At the drive end of an outdoor robot, a removable cover closes the body from y −239 mm, where the main top begins, to y −355, and carries the hatch's two hinges (x across, y along, z up, from the ground under the middle). The body's walls have outer faces at x ±150.5, tops at z 218.4 that fall evenly from y −312 to z 212.9 at the walls' ends, y −351.7, and M6 threads at y/z −343/204, −343/119 and −262/204, and its floor turns up to z 102 at the end; the hinges, centred at x ±87.5, each take two M4 screws 29 apart at z 231 through an upright face at y −238, and the hatch's foam seals at z 235.8. A radio panel of 136 × 62, centred at x −71, y −279, has M4 screws at ±62, ±25 and 95 × 40 of sockets beneath it, the hatch weighs about 2.5 kg, and 150 covers are needed a year.

The hinges need an upright wall exactly where the cover ends, so the sheet's own edge folds up there. This rim is 271 mm wide and rises to z 235.8; it carries the hinge screws in four 4.5 mm holes and gives the foam its fourth side. A welded-on strip would add a piece and distort a visible surface.

The rest is the same 1.5 mm DC01 sheet, laser-cut and folded: top at z 222, a nose that slopes down towards the end, an end face down to z 102, and flanges that lap the walls outside so that rain runs past the joint. They stand 0.3 mm off each wall for the powder coat. Once the hinges are unscrewed from the rim, only six M6 screws hold the cover, so it comes off without disturbing the main top. The panel lies over a 110 × 48 mm window, with 5.4 mm holes for M4 clinch nuts because the sheet is too thin to tap. The end face has no holes: no part is fastened there, and even two open ones of 5 mm would let spray in.

The model, in CadQuery:

```python
"""End cover."""

from math import degrees, tan
import cadquery as cq

SIDES = (1, -1)  # right, left
SKIN = 1.5
SEAM = 0.3  # gap at a folded corner
EDGE_BREAK = 0.3  # on the cut edges of the outer sheets: too large to tumble, they are brushed in the flat
CLEAR = {3: 3.4, 4: 4.5, 5: 5.5, 6: 6.6, 10: 10.6}
CLINCH = {4: (5.4, 7.9, 2), 6: (8.7, 11, 4)}  # shank, body, height
WALL_X = 150.5
HULL_Y = 355
DECK_Z = 222
LAP_PLAY = 0.3  # each side, for the powder coat and the scatter of the bends
HULL_X = WALL_X + LAP_PLAY + SKIN
NOSE_Y = 312
NOSE_Z = 216
CHIN_Z = 102
LAP, END_LAP = 32, 18.5  # how far the flanges reach over the body's walls, from the top and from the end
RIM_X = 135.5
RIM_FRONT = -238
COVER_SCREWS = [(-343, 204), (-343, 119), (-262, 204)]
HATCH_Z = 240
UNDER_HATCH = HATCH_Z - SKIN
HINGE_X = 87.5
HINGE_PITCH, HINGE_WALL_Z = 29, 231
GASKET_T = 4
GASKET_SQUEEZE = 1.3
RIM_Z = UNDER_HATCH - GASKET_T + GASKET_SQUEEZE
PANEL_X = 71
PANEL_Y = 279
PANEL_SCREWS = [(x, y) for x in (-62, 62) for y in (-25, 25)]
PANEL_WINDOW = (110, 48)


def section(points, t):
    """The section of folded sheet whose middle line has these corners."""
    upper, lower = [], []
    for a, b in flats(points, t):
        normal = cq.Vector(0, 0, 1).cross((b - a).normalized()) * (t / 2)
        upper = upper + [(a + normal, b + normal)]
        lower = [(b - normal, a - normal)] + lower
    profile = cq.Workplane("YZ").moveTo(upper[0][0].x, upper[0][0].y).lineTo(upper[0][1].x, upper[0][1].y)
    for a, b in upper[1:]:
        profile = profile.tangentArcPoint(a, relative=False).lineTo(b.x, b.y)
    profile = profile.lineTo(lower[0][0].x, lower[0][0].y).lineTo(lower[0][1].x, lower[0][1].y)
    for a, b in lower[1:]:
        profile = profile.tangentArcPoint(a, relative=False).lineTo(b.x, b.y)
    return profile.close()


def flats(points, t):
    """The straight runs of such a section, as pairs of ends."""
    corners = [cq.Vector(*p) for p in points]
    ways = [(b - a).normalized() for a, b in zip(corners, corners[1:])]
    setbacks = [0] + [1.5 * t * tan(u.getAngle(v) / 2) for u, v in zip(ways, ways[1:])] + [0]
    return [(corners[k] + way * setbacks[k], corners[k + 1] - way * setbacks[k + 1]) for k, way in enumerate(ways)]


def bend(start, end, out, inside, t):
    """Folds the sheet's edge from start to end: it runs on along out and turns square toward inside."""
    start, end, out, inside = cq.Vector(*start), cq.Vector(*end), cq.Vector(*out), cq.Vector(*inside)
    plane = cq.Plane((start + end) * 0.5, out.cross(inside), out)
    return (
        cq.Workplane(plane)
        .rect((end - start).Length, t)
        .revolve(90, (0, -1.5 * t, 0), (1, -1.5 * t, 0))
    )


def break_edges(part, size):
    """Bevels the outline and windows of a folded sheet, round its bends too.
    A wedge is run along each edge, since a chamfer can't end in the point where two bends meet."""
    solid, wedges, air = part.solids().val(), [], size / 10
    for edge in solid.Edges():
        if edge.IsClosed() or edge.Length() < 2 * SKIN:
            continue
        faces = edge.ancestors(solid, "Face").Faces()
        if len(faces) < 2:
            continue
        middle, start = edge.positionAt(0.5), edge.startPoint()
        a, b = (face.normalAt(middle) for face in faces)
        if abs(a.dot(b)) > 0.3 or solid.isInside(middle + (a - b) * air):  # not square, or hollow
            continue
        a, b = (face.normalAt(start) for face in faces)
        corners = [start - a * (size + air) + b * air, start + (a + b) * air, start - b * (size + air) + a * air]
        wedge = cq.Face.makeFromWires(cq.Wire.makePolygon(corners, close=True))
        if edge.geomType() == "LINE":
            wedges.append(cq.Solid.extrudeLinear(wedge, edge.endPoint() - start))
        else:
            centre = edge.arcCenter()
            axis = (start - centre).cross(edge.tangentAt(0)).normalized()
            wedges.append(cq.Solid.revolve(wedge, degrees(edge.Length() / edge.radius()), centre, centre + axis))
    return cq.Workplane(obj=solid.cut(*wedges).clean())


NOSE_SLOPE = (DECK_Z - NOSE_Z) / (HULL_Y - NOSE_Y)


def under_nose(y):
    """The height that a side wall may reach below the side bends of top and nose."""
    return DECK_Z - 2 * SKIN - 2 * SEAM - NOSE_SLOPE * max(abs(y) - NOSE_Y, 0)


def hood(way, start):
    """Top, nose and end face of the hull from y = start toward the end at way * y, with the flanges that lap the body's walls."""
    half, mid_z, lap_z = HULL_X - 2 * SKIN, DECK_Z - SKIN / 2, DECK_Z - LAP
    line = [(start, mid_z), (way * NOSE_Y, mid_z), (way * (HULL_Y - SKIN / 2), NOSE_Z - SKIN / 2), (way * (HULL_Y - SKIN / 2), CHIN_Z)]
    body = section(line, SKIN).extrude(2 * half).translate((-half, 0, 0))
    top, nose, face = flats(line, SKIN)
    slope = (nose[1] - nose[0]).normalized()
    down = cq.Vector(way * slope.y, -way * slope.x)
    root = nose[0] + down * (1.5 * SKIN)
    lap_y, face_y = way * (HULL_Y - END_LAP), way * (HULL_Y - 2 * SKIN)
    nose_start = root + slope * (2 * SEAM)
    nose_end = root + slope * ((lap_y - way * SEAM - root.x) / slope.x)
    mitre = root.x + way * SEAM
    legs = [
        [(top[0].x, lap_z), (top[1].x - way * SEAM, lap_z), (top[1].x - way * SEAM, mid_z - 1.5 * SKIN), (top[0].x, mid_z - 1.5 * SKIN)],
        [(nose_start.x, nose_start.y), (nose_end.x, nose_end.y), (nose_end.x, lap_z), (mitre + way * SEAM, lap_z)],
        [(face_y, under_nose(face_y) - SKIN), (lap_y, under_nose(face_y) - SKIN), (lap_y, CHIN_Z), (face_y, CHIN_Z)],
    ]
    for s in SIDES:
        for (a, b), inside, leg in zip((top, nose, face), ((0, -1), (down.x, down.y), (-way, 0)), legs):
            body = body.union(bend((s * half, a.x, a.y), (s * half, b.x, b.y), (s, 0, 0), (0, *inside), SKIN))
            inner_x = s * (HULL_X - SKIN / 2) - SKIN / 2
            body = body.union(cq.Workplane("YZ", origin=(inner_x, 0, 0)).polyline(leg).close().extrude(SKIN))
    centre = (way * PANEL_X, way * PANEL_Y)
    window = cq.Workplane("XY", origin=(*centre, mid_z)).box(*PANEL_WINDOW, 2 * SKIN).edges("|Z").fillet(4)
    screws = (
        cq.Workplane("XY", origin=(*centre, mid_z - SKIN))
        .pushPoints(PANEL_SCREWS)
        .circle(CLINCH[4][0] / 2)
        .extrude(2 * SKIN)
    )
    return body.cut(window).cut(screws)


def make_end_cover():
    mid_z, start = DECK_Z - SKIN / 2, RIM_FRONT - SKIN
    part = hood(-1, start)
    part = part.union(bend((-RIM_X, start, mid_z), (RIM_X, start, mid_z), (0, 1, 0), (0, 0, 1), SKIN))
    part = part.union(
        cq.Workplane("XY", origin=(0, RIM_FRONT, DECK_Z + SKIN))
        .box(2 * RIM_X, SKIN, RIM_Z - DECK_Z - SKIN, centered=(True, False, False))
    )
    part = part.cut(
        cq.Workplane("XZ", origin=(0, RIM_FRONT + 2 * SKIN, 0))
        .pushPoints([(s * HINGE_X + u * HINGE_PITCH / 2, HINGE_WALL_Z) for s in SIDES for u in SIDES])
        .circle(CLEAR[4] / 2)
        .extrude(4 * SKIN)
    )
    part = part.cut(
        cq.Workplane("YZ", origin=(-HULL_X - 1, 0, 0))
        .pushPoints(COVER_SCREWS)
        .circle(CLEAR[6] / 2)
        .extrude(2 * (HULL_X + 1))
    )
    return break_edges(part, EDGE_BREAK)


result = make_end_cover()
```
